Under the belly of a quadcopter a tiny camera looks straight down to help it hold its place. It needs something to hang from.

Take the camera's axis as datum, and measure heights from the lens rim upward. The belly plate's underside is at 25. The camera is 14 × 14, its body between 3 and 10, with a lens 10 across below that. It has an M2 thread in its left and right sides at height 6, and its lead leaves from the top and must go forward.

The plate has two holes for 2.2 mm thread-forming screws, 4 ahead of the axis and 6.5 to either side. Its rear edge runs 3 behind the axis. Another unit begins 19 ahead. The camera weighs 4 g, so stiffness against rotor vibration matters more than strength. 300 a year.

A short, stout column is the stiffest way to hold 4 g at 25 mm below a plate, and printing it in PA12 powder lets one piece hold pocket, cable way and screw holes.

At the foot it is 18 × 20 outside, with a pocket of 14.4 × 14.3 around the camera. Two M2 screws enter from the sides; their heads sit in recesses that leave 1.35 mm under them.

The plate ends 3 mm behind the axis, so the column slopes forward at the back and meets the plate on two faces, each 10 × 6.5 mm, with the cable's way between them.

A way 7 mm wide leads the cable up from the pocket and out to the front. It leaves a pillar of 6.5 mm on each side. Each has a 1.75 pilot hole, 8.5 deep, in which the screw from the plate forms its own thread, so no inserts are needed.

The model, in OpenSCAD:

```openscad
// Camera bracket. Origin at the lower rim, on the downward camera's axis.

$fn = 96;

clear_2 = 2.3;    // clearance hole
pilot_2_2 = 1.75; // hole for thread-forming screws
plate_t = 2;
floor_z = 159;
bottom_z = floor_z - plate_t;
belly_gap = 10;
belly_z = bottom_z - belly_gap - plate_t;
down_x = -49;
down_z = 120;
down_size = 14;
down_screws = [[-45, 6.5], [-45, -6.5]];

top = belly_z - down_z;
half = down_size / 2;
eps = 0.125;

// Rounds outer and inner corners alike.
module fillet(r) {
    offset(r = -r) offset(r = 2 * r) offset(delta = -r) children();
}

module block(x0, x1, y0, y1, z0, z1) {
    translate([x0, y0, z0]) cube([x1 - x0, y1 - y0, z1 - z0]);
}

module bore(d, z0, z1) {
    translate([0, 0, z0]) cylinder(d = d, h = z1 - z0);
}

difference() {
    rotate([90, 0, 0])
        linear_extrude(height = 20, center = true)
            fillet(1)
                polygon([[-9, 0], [9, 0], [9, top], [-3, top], [-3, 19], [-9, 10]]);

    block(-half - 0.2, half + 0.2, -half - 0.15, half + 0.15, -eps, 10);
    block(-2, 10, -3.5, 3.5, 10, top + eps); // cable way

    translate([0, 0, 6]) {
        rotate([90, 0, 0]) bore(clear_2, -10 - eps, 10 + eps);
        for (side = [1, -1])
            rotate([side * 90, 0, 0]) bore(4.3, 8.5, 10 + eps);
    }

    for (p = down_screws)
        translate([p[0] - down_x, p[1], 0]) bore(pilot_2_2, top - 8.5, top + eps);
}
```
